In a humanoid's shoulder, two drives cross at right angles, and this bracket carries the second on the first. Datum is the first drive's output face: a 27 mm pilot, 2 mm high, and twelve M3 threads on a 38 mm circle. The second drive's axis crosses the first one's 50 mm above. That drive is 60 mm in diameter and 55 mm long, centred on the crossing, and the arm turns on its front end. Its rear end has a 20 mm journal, 5 mm long, and six M2.5 screws that come through the drive on a 55 mm circle. Beside the first drive stands a fixed round connector, 25 mm wide, its axis parallel to the drive's and 55 mm from it, its top 11.5 mm above the datum; the bracket swings past it, 170 degrees either way. The first drive's peak is 54 N m. Forty brackets a year, used indoors.

The arm needs the front free, so I hold the second drive by its back alone, and the bracket becomes an L. A 6 mm plate stands behind the drive, bored 20.04 mm for the journal and tapped for the six screws. Under the drive, a saddle follows its round body with 0.5 mm of air and joins the plate to a 50 mm flange.

The first drive's peak twists the upright plate. Where it stands alone it is about 57 mm wide, and 54 N m over 57 × 6² / 3 gives about 80 MPa, which suits 7075.

The flange uses six of the twelve threads. Their heads lie under the saddle, so the counterbores run up through it, and a key reaches them before the second drive goes on. The bracket is milled from a block, from four sides.

Left square, the plate's two lower back corners would swing at a radius of 42.36 mm past the connector, whose rim begins at 55 − 12.5 = 42.5 mm. That would leave 0.14 mm, which the tolerances of the milled pieces and the connector can use up, so they might strike. Both upright edges there therefore have a 2 mm bevel over their lowest 8 mm, cut from below; the gap is 1.3 mm. The bevels end 14 mm above the datum, 2.5 mm higher than the connector's top.

CAD program (build123d, mm):

```python
"""Shoulder bracket. Origin: shoulder centre; z runs up the pitch axis."""

import math
from collections import namedtuple
from dataclasses import dataclass
from build123d import *

SHOULDER_REACH = 50  # shoulder pitch output to shoulder centre
SLIP = 0.04
LEAD = 0.3  # lead-in chamfer
PITCH = {2: 0.4, 2.5: 0.45, 3: 0.5, 4: 0.7, 5: 0.8, 6: 1, 8: 1.25, 10: 1.5}
CLEAR = {2: 2.4, 2.5: 2.9, 3: 3.4, 4: 4.5, 5: 5.5}
COUNTERBORE = {2: 4.3, 2.5: 5.1, 3: 6.2, 4: 7.6, 5: 9.2}
SUNK = 2.24  # ISO 10642 head, in diameters
BEARINGS = {"6701": (12, 18, 4), "6702": (15, 21, 4), "6704": (20, 27, 4), "6804": (20, 32, 7), "6806": (30, 42, 7)}
ADD = Mode.ADD
CUT = Mode.SUBTRACT
UP = (0, 0, 1)
OUT = (1, 0, 0)
BACK = (0, 1, 0)
FRONT = (0, -1, 0)


@dataclass(frozen=True)
class Drive:
    """One size of joint unit. Its origin is the output face."""
    name: str
    od: float
    gear: int  # strain wave frame size, 100 to 1
    proud: float  # output face ahead of the bearing's outer ring
    ring: float
    spline: float
    out_d: float
    hub: float  # pilot on the output face
    out_pcd: float
    out_m: float
    out_holes: int
    tie_pcd: float
    tie_m: float
    ties: int
    tie_seat: float
    stator: float
    gap_d: float
    rotor_bore: float
    stack: float
    wind: float
    bearing: str
    idler: str
    tube: float
    seat: float  # bore for the cover
    ledge: float  # bore between the two lugs that carry the board
    board_pcd: float
    motor: float  # N m all day
    rated: float
    peak: float
    speed: int  # degrees a second, at the reducer's highest input speed
    dowel: float = 0  # two of the output's holes take dowels of this size
    brake: float = 0  # its length
    like: "Drive | None" = None  # the size whose motor, shaft, end cap and board it has behind a stronger output bearing

    core = property(lambda s: s.like or s)
    pitch_d = property(lambda s: round(s.gear * 2.54, 1))
    journal = property(lambda s: BEARINGS[s.bearing][0])
    nose = property(lambda s: s.journal - 1)
    shoulder = property(lambda s: s.proud + s.ring + s.spline)
    seal = property(lambda s: s.proud + s.ring - 2)  # the wave generator's front, with the inner seal in it
    seal_w = property(lambda s: 2 if s.tube < 10 else 3)
    stack_from = property(lambda s: s.shoulder + 3 + s.wind)
    web = property(lambda s: s.stack_from + s.stack + s.wind + 1)
    split = property(lambda s: s.web + 1.5)  # housing meets end cap
    encoder = property(lambda s: s.web + 1.1 + s.brake)  # the shoulder that the motor's encoder ring is screwed against
    board = property(lambda s: s.encoder + TRACKS + SENSOR_GAP + SENSOR_H)
    length = property(lambda s: s.web + 14 + s.brake)
    port = property(lambda s: {"6701": 9, "6704": 16, "6804": 16, "6806": 24}[s.idler])  # the cover's cable way
    journal_h = property(lambda s: BEARINGS[s.idler][2] + 1)  # the cover's
    eye = property(lambda s: s.tube - 2)  # the tube's cable way
    tube_seat = property(lambda s: s.tube + 0.2)
    floor = property(lambda s: s.board - UNDER_BOARD)
    lead_r = property(lambda s: LEAD_WAYS[s.name][0])


M = Drive("M", 60, 17, 1, 10, 7, 46, 27, 38, 3, 12, 55, 2.5, 6, 4.5, 50, 35, 26, 12, 3.5, "6702", "6704", 10, 50, 36, 42, 0.36, 24, 54, 420)
L = Drive("L", 100, 32, 6, 14, 9, 74, 30, 56, 5, 12, 92, 4, 8, 15, 84, 62, 51, 20, 4.5, "6702", "6806", 10, 66, 52, 58, 2, 137, 450, 240, 8, 11)
HUB_H = 2
TRACKS = 5.1
SENSOR_H, SENSOR_GAP = 0.9, 0.7  # the gap strays by 0.3 at most
UNDER_BOARD = 5.3
LEAD_WAYS = {"S": (15.5, 3.2), "M": (21, 4.2), "K": (25.5, 5.2), "L": (29.5, 5.2)}  # motor leads pass the end cap: radius, hole
Bolts = namedtuple("Bolts", "spots m grip length head")  # spots lie on the joint face, z toward the heads


def at(point, way, x=None):
    """A frame at a point whose z axis points that way."""
    return Location(Plane(point, x_dir=x or (BACK if abs(way[0]) > 0.9 else OUT), z_dir=way))


def circle_of(frame, pcd, count, start=0):
    return [frame * Rot(0, 0, start + 360 * k / count) * Pos(pcd / 2, 0, 0) for k in range(count)]


def sketched(arcs):
    """A closed sketch from its corners' arcs (start, middle, end), joined by lines."""
    with BuildSketch() as sketch:
        with BuildLine():
            for (a, m, b), (c, _, _) in zip(arcs, arcs[1:] + arcs[:1]):
                if (a - b).length > 1e-6:
                    ThreePointArc(a, m, b)
                if (b - c).length > 1e-6:
                    Line(b, c)
        make_face()
    return sketch.sketch


def outline(*corners):
    """A sketch through corners (u, v) or (u, v, fillet radius)."""
    points, arcs = [Vector(*c[:2]) for c in corners], []
    for k, corner in enumerate(corners):
        p, r = points[k], corner[2] if len(corner) > 2 else 0
        a, b = (points[k - 1] - p).normalized(), (points[(k + 1) % len(points)] - p).normalized()
        half = math.acos(max(-1, min(1, a.dot(b)))) / 2
        run = r / math.tan(half)
        arcs.append((p + a * run, p + (a + b).normalized() * (r / math.sin(half) - r) if r else p, p + b * run))
    return sketched(arcs)


def belt(*wheels):
    """A sketch that runs anticlockwise round circles (u, v, radius); a negative radius is a hollow, 0 a corner."""
    normals, arcs = [], []
    for (u, v, r), (u2, v2, r2) in zip(wheels, wheels[1:] + wheels[:1]):
        normals.append(math.atan2(v2 - v, u2 - u) - math.acos((r - r2) / math.hypot(u2 - u, v2 - v)))
    for k, (u, v, r) in enumerate(wheels):
        a = normals[k - 1]
        sweep = (normals[k] - a) % math.tau if r >= 0 else -((a - normals[k]) % math.tau)
        arcs.append(tuple(Vector(u + r * math.cos(a + sweep * f), v + r * math.sin(a + sweep * f)) for f in (0, 0.5, 1)))
    return sketched(arcs)


def box(u0, u1, v0, v1, r=0):
    return outline((u0, v0, r), (u1, v0, r), (u1, v1, r), (u0, v1, r))


def disc(d, u=0, v=0):
    with BuildSketch() as sketch:
        with Locations((u, v)):
            Circle(d / 2)
    return sketch.sketch


def slab(axis, sketch, a, b, mode=ADD, edge=(0, 0)):
    """Extrudes a sketch from a to b along x (u, v = y, z), y (x, z) or z (x, y); edge chamfers the rims at a and b."""
    plane = {"x": Plane.YZ.offset(a), "y": Plane.XZ.offset(-a), "z": Plane.XY.offset(a)}[axis]
    way = Vector({"x": OUT, "y": BACK, "z": UP}[axis]) * (1 if b > a else -1)
    with BuildPart() as prism:
        extrude(plane * sketch, abs(b - a), dir=way)
        for end, size in zip((0, -1), edge):
            if size:
                chamfer(prism.faces().filter_by(Axis((0, 0, 0), way)).sort_by(Axis((0, 0, 0), way))[end].edges(), size)
    add(prism.part, mode=mode)


def turn(profile, frames=(Location(),), mode=ADD):
    """Revolves a profile of (radius, z) or (radius, z, fillet) about the z axis of each frame."""
    with BuildPart() as round_body:
        revolve(Plane.XZ * outline(*profile), Axis.Z)
    add([frame * round_body.part for frame in frames], mode=mode)


def bore(frames, d, a, b, mode=CUT):
    turn([(0, a), (d / 2, a), (d / 2, b), (0, b)], frames, mode)


def pilot(frames, d, a, b):
    """A bore from z = a to b with a lead-in at a."""
    turn([(0, a), (d / 2 + LEAD, a), (d / 2, a + math.copysign(LEAD, b - a)), (d / 2, b), (0, b)], frames, CUT)


def clearance(bolts, top=None):
    """Clearance holes; a countersink or counterbore runs from the head's seat up to top."""
    r, grip = CLEAR[bolts.m] / 2, bolts.grip
    wide = SUNK * bolts.m / 2 if bolts.head == "sunk" else COUNTERBORE[bolts.m] / 2
    seat = [(r, grip - wide + r), (wide, grip)] if bolts.head == "sunk" else [(r, grip), (wide, grip)] if top else [(r, grip)]
    turn([(0, 0), (r, 0), *seat, *([(wide, top)] if top else []), (0, top or grip)], bolts.spots, CUT)


def tapped(bolts, through=None):
    """Tapped holes: through that thickness, or blind with room under the screw and the tap."""
    r, pitch = bolts.m / 2, PITCH[bolts.m]
    if through:
        return bore(bolts.spots, bolts.m, 0, -through)
    depth, core = bolts.length - bolts.grip + 1.5 * pitch, r - pitch / 2
    turn([(0, 0), (r, 0), (r, -depth), (core, -depth), (core, -depth - 2 * pitch), (0, -depth - 2 * pitch - 0.6 * core)], bolts.spots, CUT)


def tie_spots(drive, frame):
    return circle_of(frame, drive.tie_pcd, drive.ties, 180 / drive.ties)


def pad_ties(drive, frame):
    """Tie screws that pass the whole unit and end in the link behind it."""
    grip = drive.length - drive.tie_seat
    return Bolts(tie_spots(drive, frame * Pos(0, 0, -drive.length)), drive.tie_m, grip, 5 * math.ceil((grip + 4) / 5), "cap")


def out_spots(drive, frame):
    """The output ring's tapped holes."""
    return [spot for k, spot in enumerate(circle_of(frame, drive.out_pcd, drive.out_holes)) if not drive.dowel or k % (drive.out_holes // 2)]


def out_bolts(drive, frame, thick, count=6):
    """Screws through a link of that thickness into the output ring."""
    if drive.dowel:
        return Bolts(out_spots(drive, frame), drive.out_m, thick, 16 if drive is L or thick > 7 else 12, "sunk")
    return Bolts(circle_of(frame, drive.out_pcd, count), 3, 3, 8, "cap")


def rear_pad(drive, frame, thick, blind=False):
    """Pilot bore and tapped holes of a link that carries a unit by its back."""
    pilot([frame], BEARINGS[drive.idler][0] + SLIP, -drive.length, -drive.length - thick)
    tapped(pad_ties(drive, frame), None if blind else thick)


SHOULDER_ROLL = at((0, -M.length / 2, 0), FRONT)

flange, half = Pos(0, 0, -SHOULDER_REACH), M.length / 2
with BuildPart() as bracket:
    slab("y", belt((0, 0, M.od / 2), (-25.5, -44, 0), (25.5, -44, 0)), -24, half + 6)
    slab("z", disc(50), -SHOULDER_REACH, -44)
    slab("y", disc(M.od + 1) + box(-40, 40, -17, 40), -30, half, CUT)
    for side in (1, -1):  # bevels on the plate's lower back corners, which swing past the connector
        slab("z", outline((side * 22.9, half + 7), (side * 29.9, half), (side * 29.9, half + 7)), -SHOULDER_REACH, -36, CUT)
    rear_pad(M, SHOULDER_ROLL, 6)
    pilot([flange], M.hub + SLIP, 0, HUB_H + 0.5)
    clearance(out_bolts(M, flange, 6), 40)

result = bracket.part
```
